The outer half of a small gearbox lies against a robot's 1.5 mm side wall and guides the wheel shaft; the same part serves left and right, 6,000 a year. From the point where the axle crosses the wall's inner face, x toward the motor and z inward, the wall has holes of 8.6 mm on the axle and 5 mm at x 11.75, and M3 screws pass at (-9,±8.75); the shaft's journal tapers from 5.49 mm at its gear, which begins at z 1.7, to 5.42 mm outside, and a 2 mm steel pin at x 11.75 begins at z -0.5 and carries a gear from z 1.5. The other half meets it at z 7 over x -11.8 to 31.3 and 23 mm of height, with 1.6 mm pegs at (20,±9.3) and 2.2 x 6.5 tapping screws at (27.5,±7.6), while the wheel presses with 4.5 N at z -18.5 and the shaft's far end is held at z 14.6.

The bearing decides the shape. The wheel's overhang raises the load there to 4.5 x (18.5 + 14.6) / 14.6 = 10 N. A boss 8 mm across reaches through the wall and makes the bore 3.1 mm long, so the pressure is 10 / (3.1 x 5.5) = 0.6 MPa. Greased ABS bears that at the wheel's low speed, and no bush is needed. The bore tapers as the journal does, 0.1 mm wider.

The case is injection moulded, with 0.6° of draft, 1.4 mm walls and a 1.3 mm floor. Inside corners are rounded to 0.7 mm. A second boss holds the steel pin. Both bosses end 0.1 mm short of their gears.

The tapping screws sit in recesses 5.4 mm deep. Their heads stay clear of the wall, and 4.9 mm of each screw reaches into the other half. The shape is symmetrical about the axle's plane, so one mould makes both sides.

The part in FreeCAD (millimetres):

```python
"""Gear case. The half that lies on the wall, and carries the output shaft."""

import math
import FreeCAD as App
import Part
from FreeCAD import Vector

SIDES = (1, -1)  # along y: above and below the axle
M3_HOLE = 3.2
LAY_X = 11.75
END_PLAY = 0.1
OUTPUT_Z, THIRD_Z = 1.7, 1.5  # where each gear begins
PIN_D = 2
PIN_Z = -0.5
JOURNAL_D, JOURNAL_PLAY = 5.42, 0.1  # the greased case is the shaft's bearing: 0.6 MPa at 0.05 m/s with the payload
DRAFT = 0.6
BOX_TAIL, BOX_NOSE = -11.8, 31.3
BOX_H = 23
BOX_T = 14
SEAM = BOX_T / 2
BOX_CORNER_R = 1.5
BOX_WALL, BOX_FLOOR = 1.4, 1.3
BOX_FILLET = BOX_WALL / 2  # in the inside corners
MOUNT_X = -9
MOUNT_HOLES = [(MOUNT_X, side * 8.75) for side in SIDES]  # M3 at 17.5, the standard of TT gearmotors
MOUNT_POST_R = 2.7
CASE_SCREWS = [(27.5, side * 7.6) for side in SIDES]
CASE_SCREW_SEAT = 5.4
HEAD_RECESS_D = 4.6
PEGS = [(20, side * 9.3) for side in SIDES]
PEG_D = 1.6
PEG_POST_R = 1.9
BEARING_BOSS_D, PIN_BOSS_D, BOSS_H = 8, 4.2, 1.5  # both reach into the wall
TAIL_LUG_L, TAIL_LUG_W, TAIL_LUG_T, TAIL_LUG_HOLE = 4.7, 5, 2.4, 2.6

UP, DOWN = Vector(0, 0, 1), Vector(0, 0, -1)


def spread(length):
    """What the draft adds over a length."""
    return length * math.tan(math.radians(DRAFT))


def rounded_outline(length, width, radius, at, z):
    a, b = length / 2 - radius, width / 2 - radius
    arcs = []
    for i, (x, y) in enumerate([(a, b), (-a, b), (-a, -b), (a, -b)]):
        centre = Vector(at[0] + x, at[1] + y, z)
        arcs.append(Part.makeCircle(radius, centre, UP, 90 * i, 90 * (i + 1)))
    edges = []
    for i, arc in enumerate(arcs):
        following = arcs[(i + 1) % 4]
        edges += [arc, Part.makeLine(arc.Vertexes[-1].Point, following.Vertexes[0].Point)]
    return Part.Wire(edges)


def drafted(length, width, radius, at, z, height):
    """A rounded block from the level z, up or down by the height, its walls leaning in by the draft."""
    inset = spread(abs(height))
    start = rounded_outline(length, width, radius, at, z)
    end = rounded_outline(length - 2 * inset, width - 2 * inset, radius - inset, at, z + height)
    return Part.makeLoft([start, end], True, True)


def inside_corners(room):
    """The edges of the hollow at which two walls meet, or a wall and the floor."""
    middle, half_length = (BOX_TAIL + BOX_NOSE) / 2, (BOX_NOSE - BOX_TAIL) / 2
    corners = []
    for edge in room.Edges:
        c = edge.CenterOfMass
        on_floor = c.z < BOX_FLOOR + 0.01
        on_wall = abs(c.y) > BOX_H / 2 - BOX_WALL - 0.1 or abs(c.x - middle) > half_length - BOX_WALL - 0.1
        if c.z < SEAM - 0.01 and (on_floor or on_wall):
            corners.append(edge)
    return corners


def core_pin(diameter, depth, base, direction):
    """The room of a drafted pin that stands on the base and has the diameter at its tip."""
    return Part.makeCone(diameter / 2 + spread(depth), diameter / 2, depth, base, direction)


def case_block(height, inset=0):
    return drafted(BOX_NOSE - BOX_TAIL - 2 * inset, BOX_H - 2 * inset, max(BOX_CORNER_R - inset, 0.5),
                   ((BOX_TAIL + BOX_NOSE) / 2, 0), SEAM, -height)


def gear_room(screw_post_r):
    """The hollow of the case half, from the seam down, with a post in each corner and at each peg."""
    depth = SEAM - BOX_FLOOR
    corner_posts = [(x, y, -1, MOUNT_POST_R) for x, y in MOUNT_HOLES] + [(x, y, 1, screw_post_r) for x, y in CASE_SCREWS]
    posts = []
    for x, y, end, radius in corner_posts:
        at = (x + end * radius, y + math.copysign(radius, y))
        posts.append(drafted(4 * radius, 4 * radius, radius, at, BOX_FLOOR, depth))
    for x, y in PEGS:
        post = core_pin(2 * PEG_POST_R, depth, Vector(x, y, BOX_FLOOR), UP)
        post.rotate(Vector(x, y, 0), UP, math.copysign(90, y))  # the seam of the cone goes into the wall
        posts.append(post)
    room = case_block(depth, BOX_WALL)
    for post in posts:
        room = room.cut(post)
    room = room.removeSplitter()
    return room.makeFillet(BOX_FILLET, inside_corners(room))


case = case_block(SEAM)
case = case.fuse(drafted(2 * TAIL_LUG_L, TAIL_LUG_W, 1.5, (BOX_TAIL, 0), SEAM, -TAIL_LUG_T)).removeSplitter()
case = case.cut(gear_room(HEAD_RECESS_D / 2 + 1.1))

bearing_boss = Part.makeCylinder(BEARING_BOSS_D / 2, BOSS_H + OUTPUT_Z - END_PLAY, Vector(0, 0, -BOSS_H))
pin_boss = Part.makeCylinder(PIN_BOSS_D / 2, BOSS_H + THIRD_Z - END_PLAY, Vector(LAY_X, 0, -BOSS_H))
case = case.fuse(bearing_boss).fuse(pin_boss).removeSplitter()
case = case.makeChamfer(0.3, [e for e in case.Edges if e.CenterOfMass.z < -BOSS_H + 0.01])

# the bearing tapers as the journal does
bore = JOURNAL_D + JOURNAL_PLAY
bearing_top = Vector(0, 0, OUTPUT_Z - END_PLAY)
holes = [
    core_pin(bore, BOSS_H + OUTPUT_Z - END_PLAY, bearing_top, DOWN),
    Part.makeCone(bore / 2 + 0.3, bore / 2, 0.3, bearing_top, DOWN),
]

pin_top = Vector(LAY_X, 0, THIRD_Z - END_PLAY)
holes.append(Part.makeCylinder(PIN_D / 2, THIRD_Z - END_PLAY - PIN_Z, pin_top, DOWN))
holes.append(Part.makeCone(PIN_D / 2 + 0.3, PIN_D / 2, 0.3, pin_top, DOWN))

holes.append(Part.makeCylinder(TAIL_LUG_HOLE / 2, SEAM + 2, Vector(BOX_TAIL - TAIL_LUG_L / 2, 0, -1)))

for x, y in CASE_SCREWS:
    holes.append(core_pin(HEAD_RECESS_D, CASE_SCREW_SEAT, Vector(x, y, 0), UP))
    holes.append(Part.makeCylinder(1.2, SEAM + 2, Vector(x, y, -1)))
for x, y in MOUNT_HOLES:
    holes.append(core_pin(M3_HOLE, SEAM, Vector(x, y, SEAM), DOWN))
for x, y in PEGS:
    holes.append(core_pin(PEG_D, SEAM - BOX_FLOOR, Vector(x, y, SEAM), DOWN))

for hole in holes:
    case = case.cut(hole)

result = case.removeSplitter()
Part.show(result)
```
